- Closes one long side of a hydraulic oil tank and carries the pump's suction fitting.
- Datum: the tank's lower front outer corner; x along the tank, z up.
- A U-shaped steel wrap forms floor and ends: 350 mm long, 200 mm high, 1.9 mm thick, with 2 mm inside bends. A flat top lies on it at z = 200.
- The wrap runs 4 mm past this side's outer face.
- Suction fitting: 36 mm spigot with a 44 mm shoulder, to be welded oil-tight. It holds a level strainer 24 mm across and 90 mm long.
- The strainer belongs near the front, always under oil and off the settled dirt. Normal oil level: z = 160.
- Load: the oil's own head.
- Number: 200 yearly.

Two hundred millimetres of oil press with less than 2 kPa, so the wall needs thickness for welding, not for strength. I use 1.9 mm DC01, the same as the wrap, so both edges melt alike. It is a flat laser-cut blank.

The blank measures 346.2 x 198.1 mm and fits inside the wrap. Its lower corners have the wrap's 2 mm radius, so no gap is left there. The wrap's 4 mm overhang makes an inside corner for the weld.

The suction hole is at x = 60, z = 42. The strainer's underside is then 28 mm above the floor, clear of sludge, and its top has 106 mm of oil over it. The hole is 36.3 mm, an easy fit on the spigot, and the 44 mm shoulder covers its edge.

CAD program (CadQuery, mm):

```python
"""Tank side. x and z run from the tank's lower front outer corner; y = 0 is the middle of the sheet's thickness."""

import cadquery as cq

T19 = 1.9
BEND = {T19: 2}
TANK_L = 350
TANK_H = 200
TANK_BOSS_SPIGOT = 36
SUCTION = (60, 42)


def make_tank_wall():
    return (
        cq.Workplane("XZ")
        .moveTo(T19, T19)
        .rect(TANK_L - 2 * T19, TANK_H - T19, centered=False)
        .moveTo(*SUCTION)
        .circle((TANK_BOSS_SPIGOT + 0.3) / 2)
        .extrude(T19 / 2, both=True)
        .edges("|Y")
        .edges("<Z")
        .fillet(BEND[T19])
    )


result = make_tank_wall()
```
